This door covers the left of a slope mower's engine bay, lets air in, and opens by hand; 150 a year. Datum is the middle of its upright hinge pin, at the door's front. The hinge leaf's back lies 8 mm inboard, with M6 bolts 36 mm rearward at heights -45, 0 and 45. The nose's skin continues the door's forward; its edge stands 4 mm ahead of the pin up to 70 high, then slopes back to 12 mm rearward at 220. The sill's outer face lies 10 mm inboard; its top edge runs through (rearward, up) 0, -63; 280, -17; 372, -23; 485, -75; 642, -153. A latch on the sill turns over the door 7.7 mm inboard. A roof rail lies 34 to 84 mm inboard, its underside 348 up. A perforated panel, 68 to 552 rearward and -1 to 205 up, is riveted inside at six points.

Between the sill's face and the latch there is 2.3 mm, so a 2 mm skin fits with a little play. DC01 folds well at that thickness, and laser and brake suit 150 a year.

The lower edge follows the sill and laps it by about 15 mm or more, so the door closes against it. From 220 mm above the hinge's middle the skin leans inward, one in four, and a top flange runs in under the roof rail with 7 mm to spare. A narrow return runs up the rear edge from 5 mm below the hinge's middle; the 162 mm beneath it stay flat. These folds stiffen a panel over 600 mm long without a frame.

Two large vents with 20 mm corners open in front of the perforated panel, with six 4.2 mm rivet holes round them. A slot of 154 × 16 mm below takes the fingers. Three 8.7 mm holes hold clinch nuts for the hinge, since 2 mm is too thin for M6 threads.

CAD program (CadQuery, mm):

```python
"""Left door, drawn where it stands on the mower: x points forward, y to the left, z up from the ground.
The middle of its hinge pin is at (530, 354, 645)."""

import math
import cadquery as cq

SILL_Y = 344
HOOD_T = 2
HOOD_Y = SILL_Y + HOOD_T
SHOULDER_Z, SHOULDER_LEAN = 865, 0.25
DOOR_VENTS = [[(-3, 662), (47, 822), (193, 825), (218, 680)], [(268, 833), (428, 833), (443, 660), (293, 668)]]
DOOR_RIVETS = [(-13, 705), (-13, 841), (230, 841), (453, 841), (453, 653), (256, 653)]
CLINCH_HOLE = 8.7
HINGE_X = 530
HINGE_Z = 645
HINGE_HOLES = [(36, -45), (36, 0), (36, 45)]


def outline(points, r):
    """A closed outline with its corners rounded by r."""
    return cq.Sketch().polygon(points + points[:1]).vertices().fillet(r)


def folded(facets, t, r):
    """Sheet of thickness t, folded with inner radius r. facets are its outer faces as polygons in space, the first one
    anticlockwise from outside. Each is folded from the first earlier one with which it shares an edge; other shared edges are seams."""
    rims, folds = [list(facets[0])], []
    sides = lambda rim: list(zip(rim, rim[1:] + rim[:1]))
    for facet in map(list, facets[1:]):
        parent, edge = next((k, e) for k, rim in enumerate(rims) for e in sides(rim) if e in sides(facet) or e[::-1] in sides(facet))
        rims.append(facet[::-1] if edge in sides(facet) else facet)
        folds.append((parent, edge))
    normals = [sum((cq.Vector(a).cross(cq.Vector(b)) for a, b in sides(rim)), cq.Vector()).normalized() for rim in rims]
    owner = {edge: k for k, rim in enumerate(rims) for edge in sides(rim)}
    bent = {e for _, edge in folds for e in (edge, edge[::-1])}
    along = lambda edge: (cq.Vector(edge[1]) - cq.Vector(edge[0])).normalized()

    def turn(edge):
        here, there = normals[owner[edge]], normals[owner[edge[::-1]]]
        return math.copysign(math.degrees(here.getAngle(there)), here.cross(there).dot(along(edge)))

    def setback(edge):
        if edge[::-1] not in owner:
            return 0
        reach = math.tan(math.radians(abs(turn(edge))) / 2)
        return (r + t * (turn(edge) > 0)) * reach if edge in bent else t * reach + 0.5

    ends = {edge: [None, None] for edge in owner}
    for rim, normal in zip(rims, normals):
        for before, after in sides(sides(rim)):
            u, v = along(before), along(after)
            shift = (v * setback(before) - u * setback(after)) * (1 / u.cross(v).dot(normal))
            ends[before][1] = ends[after][0] = cq.Vector(after[0]) + shift
    for _, edge in folds:
        way, both = along(edge), (ends[edge], ends[edge[::-1]])
        relief = [t * (sum(point in rim for rim in rims) > 2) for point in edge]
        first = max(both[0][0].dot(way), both[1][1].dot(way)) + relief[0]
        last = min(both[0][1].dot(way), both[1][0].dot(way)) - relief[1]
        for pair, marks in zip(both, ((first, last), (last, first))):
            pair[:] = [point + way * (mark - point.dot(way)) for point, mark in zip(pair, marks)]

    solids = []
    for rim, normal in zip(rims, normals):
        points = [point for edge in sides(rim) for point in ends[edge]]
        wire = cq.Wire.makePolygon([a for a, b in sides(points) if (a - b).Length > 1e-4], close=True)
        solids.append(cq.Solid.extrudeLinear(wire, [], normal * -t))
    for parent, edge in folds:
        (a, b), down = ends[edge], normals[parent] * -1
        wire = cq.Wire.makePolygon([a, b, b + down * t, a + down * t], close=True)
        if turn(edge) > 0:
            pivot, way = a + down * (r + t), along(edge)
        else:
            pivot, way = a - down * r, along(edge) * -1
        solids.append(cq.Solid.revolve(wire, [], abs(turn(edge)), pivot, pivot + way))
    return cq.Workplane(obj=solids[0].fuse(*solids[1:]).clean())


def in_plane(a, b, c, x, z):
    """The point at x and z in the plane through a, b and c."""
    normal = (cq.Vector(b) - cq.Vector(a)).cross(cq.Vector(c) - cq.Vector(a))
    return x, a[1] - (normal.x * (x - a[0]) + normal.z * (z - a[2])) / normal.y, z


def flank(x, z):
    return x, -HOOD_Y + max(z - SHOULDER_Z, 0) * SHOULDER_LEAN, z


DOOR_HINGE_HOLES = [(HINGE_X - a, HINGE_Z + b) for a, b in HINGE_HOLES]


def make_right_door():
    side = [flank(*p) for p in [(-88, 478), (50, 553), (162, 607), (252, 613), (HINGE_X - 4, 566), (HINGE_X - 4, 715), (510, SHOULDER_Z), (-48, SHOULDER_Z), (-110, 640)]]
    shoulder = [flank(*p) for p in [(-48, SHOULDER_Z), (510, SHOULDER_Z), (510, 905), (468, 917), (440, 955), (-20, 955)]]
    top = [flank(-20, 955), flank(440, 955), (428, -285, 986), (-26, -285, 986)]
    tail = [flank(-110, 640), flank(-48, SHOULDER_Z), (-64, -HOOD_Y + 26, 858)]
    ear = [flank(-48, SHOULDER_Z), flank(-20, 955), (-62, -280, 958)]
    door = folded([side, shoulder, top, tail + [in_plane(*tail, -121, 651)], ear + [in_plane(*ear, -66, 876)]], HOOD_T, 3)

    sill = cq.Workplane("XZ", origin=(0, -SILL_Y, 0))
    finger_slot = outline([(148, 626), (302, 626), (302, 642), (148, 642)], 7)
    openings = sill.placeSketch(*[outline(vent, 20) for vent in DOOR_VENTS], finger_slot).extrude(HOOD_T)
    rivets = cq.Workplane("XZ", origin=(0, -SILL_Y, 0)).pushPoints(DOOR_RIVETS).circle(4.2 / 2).extrude(HOOD_T)
    clinches = cq.Workplane("XZ", origin=(0, -SILL_Y, 0)).pushPoints(DOOR_HINGE_HOLES).circle(CLINCH_HOLE / 2).extrude(HOOD_T)
    return door.cut(openings).cut(rivets).cut(clinches)


result = make_right_door().mirror("XZ")
```
